We need the upright that guides the counterweight of a pallet wrapper's lift. Take the top of the foot plate as z = 0 and the column's axis as origin; x points away from the lift chain.

- The column is welded to the foot plate. An 8 mm cap closes it at z = 1,838.
- The 25 kg weight slides on it with plastic guides whose window is 50.6 mm square.
- An 8 mm motor cable runs down inside.
- If the chain fails, a sprung pawl on the weight must find a hold within 110 mm. It works on the -x face, in the plane y = -13.85. Its nose is 7.5 mm thick and 7 mm high at the face, and reaches 5 mm past it. The nose travels from z = 270 to 1,740; a buffer stops the weight just below that.
- The head can push the column's top sideways with 60 N.

Dry, dusty warehouse. 150 a year.

The column is a slideway, a catch rack and a cable duct in one, so I use square tube, 50 x 50 x 2, which leaves 0.3 mm a side in the guides. It is sawn from precision tube made of galvanised strip. The faces stay smooth for the plastic; zinc dipped on afterwards would leave runs.

Sideways, 60 N at 1,838 mm is 110 N m, or about 20 MPa.

The catch needs only holes. Fifteen slots, 12 wide and 14 high, lie 100 mm apart from z = 351 to 1,751, through the -x wall only. They leave the nose 2.2 mm on each side and 7 mm of height in which to drop in. The top slot lies just beyond the pawl's travel. Below the lowest slot the weight has less than 80 mm to fall before the buffer.

Between its corner radii a slot's lower edge is straight for 7 mm. Once the nose has bedded in, the caught weight at rest bears on 7 x 2 mm of it with about 18 MPa. A real fall may dent that edge, so the catch has to be drop-tested.

CAD program (FreeCAD, mm):

```python
"""Rear column."""

import FreeCAD as App
import Part
from FreeCAD import Vector

CASTOR_H = 128
BASE_T = 8
DECK = CASTOR_H + BASE_T
COLUMN = 50
COLUMN_WALL = 2
COLUMN_R = 3
MAST_T, HEAD_Z = 8, 1990
COLUMN_L = HEAD_Z - DECK - 2 * MAST_T
CATCH_SLOT, CATCH_R, CATCH_Z, CATCH_PITCH, CATCH_COUNT = (12, 14), 2.5, 495, 100, 15  # width and height, corner radius, middle of the lowest slot above the floor, pitch, count
TOOTH_W = 5.3
GEAR_HUB = 63
DRIVE_Y = -55
SHAFT_STUB = 14.5
SHOULDER_L = 7
SHOULDER_Z = SHAFT_STUB + GEAR_HUB
SPROCKET_Z = SHOULDER_Z + SHOULDER_L
SHAFT_Y = DRIVE_Y - GEAR_HUB / 2 - SHAFT_STUB
CHAIN_Y = SHAFT_Y + SPROCKET_Z + TOOTH_W / 2
side = -1


def rounded_box(length, width, height, corner, radius, axis):
    """Box with its four edges along axis rounded."""
    box = Part.makeBox(length, width, height, corner)
    edges = [e for e in box.Edges if e.tangentAt(e.FirstParameter).cross(axis).Length < 1e-6]
    return box.makeFillet(radius, edges)


inner = COLUMN - 2 * COLUMN_WALL
tube = rounded_box(COLUMN, COLUMN, COLUMN_L, Vector(-COLUMN / 2, -COLUMN / 2, 0), COLUMN_R, Vector(0, 0, 1))
tube = tube.cut(rounded_box(inner, inner, COLUMN_L, Vector(-inner / 2, -inner / 2, 0), COLUMN_R - COLUMN_WALL, Vector(0, 0, 1)))

slot_w, slot_h = CATCH_SLOT
slot = rounded_box(
    4 * COLUMN_WALL, slot_w, slot_h,
    Vector(side * COLUMN / 2 - 2 * COLUMN_WALL, CHAIN_Y - slot_w / 2, CATCH_Z - DECK - MAST_T - slot_h / 2),
    CATCH_R, Vector(1, 0, 0),
)
tube = tube.cut([slot.translated(Vector(0, 0, k * CATCH_PITCH)) for k in range(CATCH_COUNT)])

result = tube
Part.show(result)
```
